- Job: close all 48 wells of a laboratory plate at once, by hand, and be reused.
- Datum: plate centre, at rim level. Well centres lie at X ±9, ±27, ±45 and Y ±4.5, ±13.5, ±22.5, ±31.5 mm.
- Mouths: 17.0 × 8.0 to 17.2 × 8.2 mm, corners R 0.5 to 1. Rims are flat, and the polypropylene plate has no latches.
- Room: 127.76 × 85.48 mm in plan, 1.5 mm above the rims, 5 mm down into the wells.
- Liquid stands up to 10 mm below the rim, so air is trapped on closing.
- Pressing on: at most 20 N a well. Removal: by hand, at most 15 N.
- Mass: at most 30 g.
- Storage at -80 °C; ten autoclave cycles at 121 °C, off the plate. Contact with water, ethanol and DMSO.
- 50,000 a year.

With no latches to pull on, the mat must grip the wells themselves. I use a 0.8 mm silicone sheet with 48 hollow plugs, each 16.8 × 7.8 mm and 4 mm long. Silicone stands the autoclave, the cold and the solvents.

The plug walls, 1.2 to 1.5 mm thick, bend to suit different mouths. A bead of 17.5 × 8.4 mm seals all round. It sits 1.1 mm from the sheet, so the well shuts late and traps less air. Four ribs near the tip add grip and stop short of the corners, which vent. Walls facing the border have no neighbour to hold them, so their bead is 0.25 mm higher.

A 5 mm notch leaves two tabs at one end, and peeling from there frees one column at a time.

Compression moulding suits 50,000 a year and leaves no gate mark. Parting on the flat face keeps flash off the beads. Bead flanks slope so that the plugs strip out.

CAD program (CadQuery, mm):

```python
"""Sealing mat, lying on its flat face with the plugs up: upside down to its place on the plate.

X = Y = 0 is the plate centre; Z = 0 is the flat face, and the well rims meet the sheet at Z = SHEET_T.
"""

import math
import cadquery as cq

COLUMNS, ROWS = 6, 8
PITCH_X, PITCH_Y = 18, 9
MOUTH_L, MOUTH_W, MOUTH_R = 17, 8, 1  # well mouth, the plate maker's own size; corners of R 0.5 to 1 seal
SHEET_L, SHEET_W, SHEET_T = 123, 79.5, 0.8
CHAMFER, CORNER_R = 8, 1
TAB_L, NOTCH_ROOT, NOTCH_MOUTH = 5, 47, 52.5  # the notch leaves a peel tab at each side
PLUG_H, TIP_R = 4, 0.5
PLAY = 0.1  # a side, between plug body and well mouth; the root radius fills it and so clears the rim
WALL, POCKET_DRAFT, POCKET_R = 1.2, 5, 0.5  # the wall thickens from the pocket's mouth toward the tip
FLOOR = 1.1  # props the grip ribs against the well
SEAL_AT, SEAL_ENTRY = 1.1, 0.9  # from the sheet to the crest; length of the entry flank
SEAL_OVER_END, SEAL_OVER_SIDE = 0.25, 0.2  # a side, over the well mouth
SEAL_CORNER_R = 0.6  # of the crest: it stays in the well's corners as the walls beside them bend inward
BORDER_OVER = 0.25  # more on walls that face the free border, which give way and take the shrink at -80 C
RIB_AT, RIB_ENTRY, RIB_RUNOUT_R = 2.8, 0.6, 2
RIB_OVER = 0.15  # a side, over the well mouth
CREST_W, BACK_FLANK = 0.2, 0.6  # of bead and ribs
SCORE_L, SCORE_W, FORK_L, FORK_ANGLE, CROTCH_R = 8.5, 0.8, 2.6, 45, 2
SCORE_DEPTH, SCORE_R = 0.3, 0.35  # shallow and round, to wipe clean; it leaves the floor closed
PLUG_L, PLUG_W, PLUG_R = MOUTH_L - 2 * PLAY, MOUTH_W - 2 * PLAY, MOUTH_R - PLAY
HEIGHT = SHEET_T + PLUG_H
TAB_END = SHEET_L / 2
TAB_ROOT = TAB_END - TAB_L


def rounded_rect(length, width, corner_r):
    return cq.Sketch().rect(length, width).vertices().fillet(corner_r)


def make_sheet():
    """The sheet, with two opposite corners chamfered and a notch between the tabs."""
    x, y = SHEET_L / 2, SHEET_W / 2
    outline = [
        (-x, -y), (x - CHAMFER, -y), (x, -y + CHAMFER),
        (TAB_END, -NOTCH_MOUTH / 2), (TAB_ROOT, -NOTCH_ROOT / 2),
        (TAB_ROOT, NOTCH_ROOT / 2), (TAB_END, NOTCH_MOUTH / 2),
        (x, y), (-x + CHAMFER, y), (-x, y - CHAMFER),
    ]
    return cq.Workplane().polyline(outline).close().extrude(SHEET_T).edges("|Z").fillet(CORNER_R)


def make_bead(at, entry, over_end, over_side, foot_r, crest_r, more_x=0, more_y=0):
    """A ridge round the plug body. more_x and more_y raise its crest on the one side that their sign names."""
    foot = rounded_rect(PLUG_L, PLUG_W, foot_r)
    crest = rounded_rect(MOUTH_L + 2 * over_end + abs(more_x), MOUTH_W + 2 * over_side + abs(more_y), crest_r)
    half = CREST_W / 2
    z = SHEET_T + at
    return (
        cq.Workplane()
        .placeSketch(
            foot.moved(cq.Location((0, 0, z - half - BACK_FLANK))),
            crest.moved(cq.Location((more_x / 2, more_y / 2, z - half))),
            crest.moved(cq.Location((more_x / 2, more_y / 2, z + half))),
            foot.moved(cq.Location((0, 0, z + half + entry))),
        )
        .loft(ruled=True)
    )


def make_score():
    """The forked groove in a plug's tip, with a round bottom."""
    x = SCORE_L / 2 + FORK_L / 2 * math.cos(math.radians(FORK_ANGLE))
    y = FORK_L / 2 * math.sin(math.radians(FORK_ANGLE))
    fork = (
        cq.Sketch()
        .slot(SCORE_L, SCORE_W)
        .push([(x, y), (-x, -y)]).slot(FORK_L, SCORE_W, FORK_ANGLE).reset()
        .push([(x, -y), (-x, y)]).slot(FORK_L, SCORE_W, -FORK_ANGLE).reset()
        .clean()
        .vertices(cq.selectors.BoxSelector((-SCORE_L, -SCORE_W, -1), (SCORE_L, SCORE_W, 1)))
        .fillet(CROTCH_R)
    )
    return (
        cq.Workplane(origin=(0, 0, HEIGHT - SCORE_DEPTH))
        .placeSketch(fork)
        .extrude(SCORE_W)
        .faces("<Z").edges().fillet(SCORE_R)
    )


def make_plug(border_x, border_y):
    """One plug, still solid. border_x and border_y: its side that faces the border (-1, 1, or 0 for none)."""
    # Body, with a rounded lead-in
    plug = (
        cq.Workplane(origin=(0, 0, SHEET_T))
        .placeSketch(rounded_rect(PLUG_L, PLUG_W, PLUG_R))
        .extrude(PLUG_H)
        .faces(">Z").edges().fillet(TIP_R)
    )

    # Seal bead, grip ribs and score
    return (
        plug
        .union(make_bead(SEAL_AT, SEAL_ENTRY, SEAL_OVER_END, SEAL_OVER_SIDE, PLUG_R, SEAL_CORNER_R,
                         border_x * BORDER_OVER, border_y * BORDER_OVER))
        .union(make_bead(RIB_AT, RIB_ENTRY, RIB_OVER, RIB_OVER, RIB_RUNOUT_R, RIB_RUNOUT_R))
        .cut(make_score())
    )


def make_pocket():
    """The hollow of one plug, open on the flat face: it lets the wall give way in the well."""
    return (
        cq.Workplane()
        .placeSketch(rounded_rect(PLUG_L - 2 * WALL, PLUG_W - 2 * WALL, PLUG_R))
        .extrude(HEIGHT - FLOOR, taper=POCKET_DRAFT)
        .faces(">Z").edges().fillet(POCKET_R)
    )


wells_x = [PITCH_X * (i - (COLUMNS - 1) / 2) for i in range(COLUMNS)]
wells_y = [PITCH_Y * (i - (ROWS - 1) / 2) for i in range(ROWS)]
plugs = cq.Workplane()
pockets = cq.Workplane()
pocket = make_pocket()
for border_x, columns in ((-1, wells_x[:1]), (0, wells_x[1:-1]), (1, wells_x[-1:])):
    for border_y, rows in ((-1, wells_y[:1]), (0, wells_y[1:-1]), (1, wells_y[-1:])):
        plug = make_plug(border_x, border_y)
        for x in columns:
            for y in rows:
                plugs.add(plug.translate((x, y, 0)))
                pockets.add(pocket.translate((x, y, 0)))

# A hollow plug for each well; the land between the plugs stops on the well rims
grid_x, grid_y = PITCH_X * COLUMNS / 2, PITCH_Y * ROWS / 2
plug_roots = cq.selectors.BoxSelector((-grid_x, -grid_y, SHEET_T - PLAY), (grid_x, grid_y, SHEET_T + PLAY))
result = make_sheet().union(plugs).edges(plug_roots).fillet(PLAY).cut(pockets)
```
